Housing for the relief valve of a vacuum pump. It sits on a vent tube, holds a removable valve seat and offers a face for an exhaust adapter.

- Datum: its lower face. The vent tube, 19.05 mm outside and 15.85 mm inside, enters by 4 mm and is welded.
- The seat screws in from above by an M26 × 1.5 thread, 8 mm long. Its 34 mm head rests 20 mm above the datum, over a 26 × 1.5 mm O-ring.
- Gas enters the seat's lower end by six 4 mm holes on a 17 mm circle. All must be free. A 9 mm spring hangs down the middle.
- The adapter takes four M4 screws on a 32 mm square and must pass over the seat's head.
- A wall stands 30 mm from the axis.
- Vacuum to 10⁻⁹ mbar; 0.3 bar gauge and 65 °C when venting.
- 600 a year.

The seat's gas holes reach from 6.5 to 10.5 mm from the axis, but the vent tube's bore ends at 7.9 mm. If that bore ran right up to the seat, it would cover most of each hole. So I open the body to 24.5 mm from 6 mm above its lower face. The seat ends at 12 mm, which leaves a chamber 6 mm high, open to all six holes.

The body is turned from 304L bar, which needs no coating in vacuum. Its barrel is 32 mm across, 3 mm thick outside the thread and narrower than the seat's head, so an adapter that passes the head also passes the barrel. A recess 30 mm across and 1.15 mm deep at the mouth squeezes the 1.5 mm O-ring by 0.35 mm.

The flange is 57 mm across and clears the wall by 1.5 mm. At 6 mm thick it gives the M4 screws one and a half diameters of thread.

CAD program (CadQuery, mm):

```python
"""Relief body."""

import cadquery as cq

BREAK = 0.5  # edge chamfer
BARREL_RING = (26, 1.5)
PIPE_BORE = 15.85
PIPE_SEAT = 19.1
SOCKET = 4
VENT_D, VENT_T, VENT_SCREWS, BARREL_D, BARREL_H = 57, 6, 32, 32, 20
SEAT_THREAD = 26
SEAT_PITCH = 1.5
SEAT_L = 8


def recess(ring):
    """Diameter and depth of a plain recess for this O-ring."""
    d, cord = ring
    return d + 2 * cord + 1, cord - 0.35


flange = cq.Workplane("XY").circle(VENT_D / 2).extrude(VENT_T).edges("%CIRCLE").chamfer(BREAK)

barrel = (
    cq.Workplane("XZ")
    .polyline(
        [
            (0, 0),
            (BARREL_D / 2, 0),
            (BARREL_D / 2, BARREL_H - 2),
            (BARREL_D / 2 - 0.4, BARREL_H),
            (0, BARREL_H),
        ]
    )
    .close()
    .revolve(360, (0, 0), (0, 1))
)

result = (
    flange.union(barrel)
    .faces(">Z").workplane().hole(PIPE_BORE)
    .faces("<Z").workplane().hole(PIPE_SEAT, SOCKET)
    .faces(">Z").workplane().hole(SEAT_THREAD - SEAT_PITCH, BARREL_H - VENT_T)
    .faces(">Z").workplane().hole(SEAT_THREAD, SEAT_L + 2)
    .faces(">Z").workplane().hole(*recess(BARREL_RING))
    .faces("<Z").workplane()
    .rarray(VENT_SCREWS, VENT_SCREWS, 2, 2)
    .hole(4, VENT_T)  # M4, for the exhaust adapter
)
```
